- Job: a chordwise rib in a flooding drone wing. It holds the two skins apart and takes half the pull of a propeller boom beside it.
- Datum: z runs forward from the craft's tail plane; heights are from the wing's middle plane.
- Skins' inner faces: ±14.3 mm at z 188, ±16.5 at 210, ±21.8 at 262, ±28.1 at 364, ±11.0 at 494.
- Passing through on the middle plane: tubes of 25 mm at z 262 and 12 mm at z 200, along which the rib must slide as the skins grow; conduits of 12 mm at z 286 and 304, bonded in; a cable grommet for a 20 mm hole at z 402.
- Elevon bay: keep aft of z 188 free. Air must pass along the leading edge ahead of z 496.
- Load: 70 N along z, from a fitting bonded to the outboard face forward of z 430.
- Always wet in use, fresh or salt. 50 a year.

This is a flat profile with accurate holes, needed 50 times a year, so I rout it from 2 mm phenolic laminate: stiff, light, and it doesn't corrode.

The edge stays 0.2 mm inside each skin for epoxy. Two edges about 306 mm long and 2 mm wide give some 1,200 mm² of bond, so 70 N means only 0.06 MPa. The rib runs from z 188 to a blunt nose at z 494, which leaves the air its way forward.

Tube and conduit holes are 0.2 mm over size. That is a sliding fit on the tubes, which get no glue here, and a glue line round the conduits. Beside the 25 mm tube about 9 mm of web remains above and below.

Four windows lighten the rib and let water through. They keep a 7 mm rim under the skins and have 4 mm corner radii, which a router cutter leaves anyway.

The model, in FreeCAD:

```python
"""Duct rib."""

import math
import FreeCAD as App
import Part
from FreeCAD import Vector

EDGE = [(0, 809, 6), (66, 809, 6), (76, 808, 5), (85, 803, 3.8), (93, 794, 2.8), (98, 779, 2.3), (101, 750, 2.1), (111, 704, 1.9), (132, 659, 1.8),
        (175, 607, 1.8), (230, 570, 1.9), (285, 550, 2), (399, 512, 2), (655, 426, 2), (912, 339, 2)]  # x, leading edge z, fullness of the nose
CREST = [(0, 450, 72), (60, 450, 72), (90, 447, 68), (140, 437, 55), (200, 420, 43), (280, 395, 35), (453, 355, 28), (700, 300, 22.5), (912, 255, 18.5)]  # x, crest z, half thickness
TAIL_Z, TAIL_H = 48, 1.6  # trailing edge, left open as a drain
COVE_Z, COVE_H = 183, 15  # edge of the elevon bays
WEDGE_Z = 210  # behind it the section is a plain wedge
SKIN = 1.15
BOND = 0.2
UNDER = SKIN + BOND  # depth of all that is bonded under a skin
MAIN_SPAR_Z, MAIN_SPAR_D = 262, 25
REAR_SPAR_Z, REAR_SPAR_D = 200, 12
TIP_LEAD_Z, SERVO_LEAD_Z = 286, 304  # where the leads cross the ribs
MOTOR_LEAD_Z = 402
CONDUIT_D = 12
GROMMET_HOLE = 20
RIB_T, RIB_WEB, RIB_CORNER = 2, 7, 4
RIB_TAIL_Z, RIB_RAMP, SPAR_BAY = 188, 12, (214, 242)
DUCT_RIB_X, RIB_NOSE_Z = 412, 494
WINDOWS = [SPAR_BAY, (316, 345), (353, 385), (440, 476)]  # from z to z
REAR_HATCH_Z = 287
FRAME_LAP = 10


def smooth(rows, at):
    """The rows' values at that place, on curves that pass through them and never overshoot."""
    k = min(max(sum(r[0] <= at for r in rows) - 1, 0), len(rows) - 2)

    def slope(i, c):
        p, q = ((rows[j + 1][c] - rows[j][c]) / (rows[j + 1][0] - rows[j][0]) for j in (max(i - 1, 0), min(i, len(rows) - 2)))
        return 2 * p * q / (p + q) if p * q > 0 else 0

    h = rows[k + 1][0] - rows[k][0]
    return [ease((at - rows[k][0]) / h, rows[k][c], h * slope(k, c), rows[k + 1][c], h * slope(k + 1, c)) for c in range(1, len(rows[0]))]


def ease(t, a, rise_a, b, rise_b):
    return (1 + 2 * t) * (1 - t) ** 2 * a + t * (1 - t) ** 2 * rise_a + t * t * (3 - 2 * t) * b + t * t * (t - 1) * rise_b


def station(x):
    return (*smooth(EDGE, x), *smooth(CREST, x))


def airfoil(x, z):
    """An elliptic nose, a smooth run from the crest, and the wedge."""
    edge, full, crest, half = station(x)
    wedge = (COVE_H - TAIL_H) / (COVE_Z - TAIL_Z)
    if z >= crest:
        return half * math.sqrt(max(1 - ((z - crest) / (edge - crest)) ** full, 0))
    if z <= WEDGE_Z:
        return TAIL_H + wedge * (z - TAIL_Z)
    return ease((z - WEDGE_Z) / (crest - WEDGE_Z), airfoil(x, WEDGE_Z), (crest - WEDGE_Z) * wedge, half, 0)


def normal(x, z):
    return Vector(airfoil(x - 0.5, z) - airfoil(x + 0.5, z), -1, airfoil(x, z - 0.5) - airfoil(x, z + 0.5)).normalize()


def room(x, z, depth=UNDER):
    """Half the free height at that depth under the surface."""
    return airfoil(x, z) + depth / normal(x, z).y


def between(x0, x1, count=5):
    return tuple(x0 + (x1 - x0) * k / (count - 1) for k in range(count))


def rib_plan():
    """A rib lying flat: the chord along x. Its blunt nose leaves a way for air along the leading edge."""
    crest = station(DUCT_RIB_X)[2]
    step = REAR_HATCH_Z - FRAME_LAP - 2

    def edge(z, side):
        return Vector(z, side * room(outer, z), 0)

    knots = [RIB_TAIL_Z, *between(WEDGE_Z, step - RIB_RAMP, 3), *between(step, crest)[:-1]]
    knots += [crest + (RIB_NOSE_Z - crest) * f for f in (0, 0.25, 0.5, 0.7, 0.84, 0.94, 1)]
    edges = []
    for side, run in ((-1, knots), (1, knots[::-1])):
        for a, b in zip(run, run[1:]):
            if max(a, b) in (WEDGE_Z, step):
                edges.append(Part.makeLine(edge(a, side), edge(b, side)))
            else:
                edges.append(Part.Arc(*(edge(z, side) for z in (a, (a + b) / 2, b))).toShape())
        edges.append(Part.makeLine(edge(run[-1], side), edge(run[-1], -side)))
    return Part.Face(Part.Wire(edges))


outer = DUCT_RIB_X + RIB_T / 2
thickness = RIB_T
flat = rib_plan().extrude(Vector(0, 0, thickness))

cuts = []
for a, b in WINDOWS:
    points = [Vector(z, side * max(room(outer, z) - RIB_WEB, RIB_CORNER + 0.5), 0) for z, side in ((a, -1), (b, -1), (b, 1), (a, 1))]
    window = Part.Face(Part.makePolygon(points + points[:1])).extrude(Vector(0, 0, thickness))
    corners = [e for e in window.Edges if e.BoundBox.ZLength > thickness / 2]
    cuts.append(window.makeFillet(RIB_CORNER, corners))

for z, d in (
    (MAIN_SPAR_Z, MAIN_SPAR_D + BOND),
    (REAR_SPAR_Z, REAR_SPAR_D + BOND),
    (MOTOR_LEAD_Z, GROMMET_HOLE),
    (TIP_LEAD_Z, CONDUIT_D + BOND),
    (SERVO_LEAD_Z, CONDUIT_D + BOND),
):
    cuts.append(Part.makeCylinder(d / 2, thickness, Vector(z, 0, 0)))

result = flat.cut(cuts)
Part.show(result)
```
